Body of a pneumatic parallel gripper, 120 a year. Its foot is z = 0; the jaws slide along x.

- Bracket under the foot: two M6 at x = ±42.5, seat 64 mm wide, ending at x = 51.
- Piston 56 mm, working between z = 5.5 and 19.5, with a 16 mm rod upward. A cap closes the cylinder from below.
- Two levers, 8 mm thick, hub radius 7, on 8 mm pins at x = ±27.5, z = 33. They link rod and jaws.
- Two jaws, 28 mm wide, sliding from z = 46 to 55. Their outer ends reach x = 74.5.
- Guide plate on top: eight M4 at x = ±12 and ±65, y = ±19.5.
- Valve on the side at y = 32: two ports at z = 4.8 and 19.2, two M4 48 mm apart.

The piston pulls with 1,350 N at 6 bar. Coolant and chips are about.

Jaws that reach 74.5 mm need a head 150 mm long, while the bracket ends at 51. So the body is a T: a foot 102 mm long and 19 high under a wider head, 64 mm wide and 55 high in all. It is milled from 6061.

The cylinder is bored 19.5 mm deep from below. Rod guide and seal groove are cut in the same set-up, so the piston runs straight. From above, a 28.1 mm channel guides the jaws, and an 8.2 mm slot down to z = 25.5 holds the levers.

Each lever loads its pin with about 1.1 kN: 675 N from the rod, and 675 x 21 / 17 = 834 N from its jaw. The pin lies in nearly 28 mm of metal on either side, so no bushes are needed.

The mounting screws go in through the jaw channel, with their heads sunk to z = 12. An M5 hole oils the channel. The sides stay closed at the ends of the lever slot: 6.6 mm cross holes there, at x = ±42.5 and z = 31, would serve no screw and would let chips and coolant in to the levers from both sides.

The model, in CadQuery:

```python
"""Gripper body."""

import math
import cadquery as cq

LEAD = 0.5  # chamfer into a seat
PITCH = {3: 0.5, 4: 0.7, 5: 0.8, 6: 1, 8: 1.25, 10: 1.5, 12: 1.75, 16: 2}
CLEAR = {3: 3.4, 4: 4.5, 5: 5.5, 6: 6.6, 8: 9, 10: 11, 12: 13.5, 16: 17.5}
COUNTERBORE = {3: 6.5, 4: 8, 5: 10, 6: 11, 8: 15, 10: 18, 12: 20, 16: 26}
BRACKET_W = 64
GRIP_L, GRIP_W, GRIP_H, STEM_L, STEM_H, GRIP_CHAMFER = 150, BRACKET_W, 55, 102, 19, 10
GUIDE_SCREWS = [(x, y) for x in (-65, -12, 12, 65) for y in (-19.5, 19.5)]
BORE_D = 56
BORE_TOP = 19.5
ROD_D = 16
ROD_SEAL_Z = 22.5
GROOVE_W = 2
GROOVE_DEEP = 1.2
PIVOT_X = 27.5
PIVOT_Z = 33
PIVOT_D = 8
MOUNT_X = 42.5
MOUNT_SEAT = 12
LEVER_T = 8
LEVER_HUB = 7
JAW_Z = 46
JAW_W = 28
PASSAGE_D, PORT_Z, PORT_PITCH = 3.3, 12, 14.4  # the cylinder's two ports, on the far side
CHECK_SCREWS = 48


def tapped(m, depth, drilled=None):
    """Sizes for cboreHole: the pilot's diameter, the thread's diameter and depth, the pilot's depth."""
    pilot = math.ceil(round((m - PITCH[m]) * 10, 3)) / 10
    return pilot, m, depth, drilled or depth + 3 * PITCH[m]


BOTTOM = cq.Workplane("XY")
TOP = cq.Workplane("XY", origin=(0, 0, GRIP_H))
JAW_FLOOR = cq.Workplane("XY", origin=(0, 0, JAW_Z))
GRIP_SIDE = cq.Workplane("XZ", origin=(0, -GRIP_W / 2, 0))
GRIP_FAR = cq.Workplane("ZX", origin=(0, GRIP_W / 2, PORT_Z))
LEVER_FLOOR = PIVOT_Z - LEVER_HUB - 0.5

half = [
    (STEM_L / 2, 0),
    (STEM_L / 2, STEM_H),
    (GRIP_L / 2 - GRIP_CHAMFER, STEM_H),
    (GRIP_L / 2, STEM_H + GRIP_CHAMFER),
    (GRIP_L / 2, GRIP_H),
]
grip = (
    cq.Workplane("XZ")
    .polyline(half + [(-x, z) for x, z in half[::-1]])
    .close()
    .extrude(GRIP_W / 2, both=True)
    .edges("|Y")
    .filter(lambda e: abs(e.Center().z - STEM_H) < 0.1 and abs(e.Center().x) < STEM_L / 2 + 1)
    .fillet(5)
)

# jaw channel and lever slot
jaw_channel = cq.Workplane("XY", origin=(0, 0, JAW_Z)).rect(GRIP_L + 2, JAW_W + 0.1).extrude(GRIP_H)
lever_slot = (
    cq.Workplane("XY", origin=(0, 0, LEVER_FLOOR))
    .slot2D(2 * MOUNT_X + LEVER_T + 0.2, LEVER_T + 0.2)
    .extrude(GRIP_H)
)
grip = grip.cut(jaw_channel).cut(lever_slot)

# cylinder bore with its lead-in, rod hole and seal groove
grip = (
    grip.copyWorkplane(BOTTOM)
    .circle(BORE_D / 2)
    .cutBlind(BORE_TOP)
    .faces("<Z")
    .edges("%CIRCLE")
    .chamfer(LEAD)
    .copyWorkplane(TOP)
    .pushPoints([(0, 0)])
    .hole(ROD_D)
)
groove = (
    cq.Workplane("XY", origin=(0, 0, ROD_SEAL_Z - GROOVE_W / 2))
    .circle(ROD_D / 2 + GROOVE_DEEP)
    .extrude(GROOVE_W)
)
grip = grip.cut(groove)

grip = (
    grip
    # mount
    .copyWorkplane(JAW_FLOOR)
    .pushPoints([(-MOUNT_X, 0), (MOUNT_X, 0)])
    .cboreHole(CLEAR[6], COUNTERBORE[6], JAW_Z - MOUNT_SEAT, JAW_Z)
    # guide
    .copyWorkplane(TOP)
    .pushPoints(GUIDE_SCREWS)
    .cboreHole(*tapped(4, 13))
    # pivots
    .copyWorkplane(GRIP_SIDE)
    .pushPoints([(-PIVOT_X, PIVOT_Z), (PIVOT_X, PIVOT_Z)])
    .hole(PIVOT_D, GRIP_W)
    # oiler and its oil way
    .copyWorkplane(GRIP_SIDE)
    .pushPoints([(0, JAW_Z + 4)])
    .cboreHole(*tapped(5, 10, (GRIP_W - JAW_W) / 2))
    # ports
    .copyWorkplane(GRIP_FAR)
    .pushPoints([(-PORT_PITCH / 2, 0), (PORT_PITCH / 2, 0)])
    .hole(PASSAGE_D, (GRIP_W - BORE_D) / 2 + 2)
    # valve
    .copyWorkplane(GRIP_FAR)
    .pushPoints([(0, -CHECK_SCREWS / 2), (0, CHECK_SCREWS / 2)])
    .cboreHole(*tapped(4, 8))
)

result = grip
```
